Please design the outer sheet of a divided stator core. It closes the magnetic circuit round twelve wound teeth. One hundred make a 50 mm stack, each level with a 0.5 mm tooth sheet, so we need 5,000,000 a year.

Datum: the motor's axis. The teeth stand every 30°, the first at 15°. Each ends in a dovetail, 5 mm wide at 33.5 mm radius and 6 mm wide at its tip, 35 mm from the axis. The stack slides on along the axis over the finished coils and is then bonded. Outside, it is shrunk into an aluminium tube with a 76 mm bore. The tube reaches 100 °C and then loses most of its grip, so a 4 mm wide, 12 mm long key enters the stack at 90°, down to 37 mm radius, and takes 190 N. It must also stop the stack moving along the axis. The field alternates at 200 Hz, and at 333 Hz at top speed.

A compound die cuts dovetails, notch and rim in one stroke, so the rim runs true to the teeth. The sheet is M400-50A, 0.5 mm thick to match the tooth sheets.

The rim is 76.09 mm across. Against a 76 mm tube that gives 0.09 mm of grip, of which the tube's greater expansion takes about 0.07 by 100 °C.

The dovetails have 0.02 mm of play all round: enough to slide a whole stack on, and thin enough for the adhesive. Behind them about 3 mm of steel carries the flux.

There is only one notch, 4.08 mm wide with its floor at 37 mm. It lies between two teeth, where 2.3 mm of steel remains under it. Because the sheet fits in twelve positions, only the sheets under the key need their notches in line. The others are turned away and close the pocket's ends, which holds the stack along the axis.

The part in CadQuery (millimetres):

```python
"""Yoke lamination. The notch in its rim takes the stator key."""

import math

import cadquery as cq

CLOCK_PLAY = 0.02
SHEET_T = 0.5
STATOR_D = 76
STATOR_GRIP = 0.09
TEETH = 12
TOOTH_W = 6
YOKE_R = 33.5
DOVETAIL_NECK, DOVETAIL_H, DOVETAIL_PLAY = 5, 1.5, 0.02  # a bonded slip fit
HALF_PITCH = 180 / TEETH
STATOR_KEY_W = 4
NOTCH_FLOOR = 37


def dovetail(play):
    """A tooth's end, which is no wider than the tooth: the wound coil passes over it."""
    neck, wide, tip = DOVETAIL_NECK / 2 + play, TOOTH_W / 2 + play, YOKE_R + DOVETAIL_H + play
    return (
        cq.Workplane("XY")
        .polyline([(YOKE_R - 1, -neck), (YOKE_R, -neck), (tip, -wide), (tip, wide), (YOKE_R, neck), (YOKE_R - 1, neck)])
        .close()
        .extrude(SHEET_T)
        .edges("|Z and >X")
        .fillet(0.3)
    )


sheet = (
    cq.Workplane("XY")
    .circle((STATOR_D + STATOR_GRIP) / 2)
    .polygon(TEETH, 2 * YOKE_R / math.cos(math.radians(HALF_PITCH)))
    .extrude(SHEET_T)
)

socket = dovetail(DOVETAIL_PLAY)
for i in range(TEETH):
    sheet = sheet.cut(socket.rotate((0, 0, 0), (0, 0, 1), HALF_PITCH + i * 360 / TEETH))

notch = (
    cq.Workplane("XY", origin=(0, NOTCH_FLOOR, 0))
    .box(STATOR_KEY_W + 4 * CLOCK_PLAY, STATOR_KEY_W, SHEET_T, centered=(True, False, False))
    .edges("|Z")
    .fillet(0.25)
)

result = sheet.cut(notch)
```
